The call camera of a robot looks out through a hole in the front wall of its head. We need the ring that fills the gap round the lens and frames it.

Datum: the wall's inner face, on the camera's axis. The wall is 2.3 mm thick there and its hole is 22.2 mm across. The lens barrel is 10.8 mm across and ends 1.8 mm in front of the datum. The camera's square housing, 16 × 16 mm, ends 1.5 mm behind the datum and is screwed in place after the ring goes in.

No light may reach the lens from the side through the wall, and the ring must not cut into a view 45° to each side of the axis. Two microphone holes lie 17 mm to either side and must stay open. It's in plain sight and gets wiped daily. 500 a year.

The housing stops 1.5 mm behind the wall, and that gap can hold the ring without glue or screws. So the ring has a flange 25 mm across and 1.5 mm thick, trapped between wall and housing. It is clear of the microphone holes.

The ring is turned from black acetal, which is opaque and resists wiping. At 500 a year a small turned part needs no mould. The front and the lens's bore are cut in one chucking, so the visible edge runs true to the lens.

The body is 22 mm across, 0.1 mm a side less than the hole, and stands 1 mm proud of the wall. The bore is 11 mm. From the lens's front, 1.8 mm out, it opens at 45° to 14 mm, so even a ray from the barrel's edge at 45° passes. The outer front edge has a 0.5 mm chamfer.

The part in CadQuery (millimetres):

```python
"""Camera ring."""

import cadquery as cq

WALL = 3  # the head's full wall; round the camera it is thinned to 2.3
CAMERA_D = 22
RING_BORE, RING_PROUD = 11, 0.3  # proud of the full wall, and so 1 proud of the thinned one
RING_PROFILE = [(RING_BORE / 2, -1.5), (CAMERA_D / 2 + 1.5, -1.5), (CAMERA_D / 2 + 1.5, 0), (CAMERA_D / 2, 0), (CAMERA_D / 2, WALL + RING_PROUD - 0.5),
                (CAMERA_D / 2 - 0.5, WALL + RING_PROUD), (RING_BORE / 2 + 1.5, WALL + RING_PROUD), (RING_BORE / 2, WALL + RING_PROUD - 1.5)]

result = cq.Workplane("XZ").polyline(RING_PROFILE).close().revolve(360, (0, 0, 0), (0, 1, 0))
```
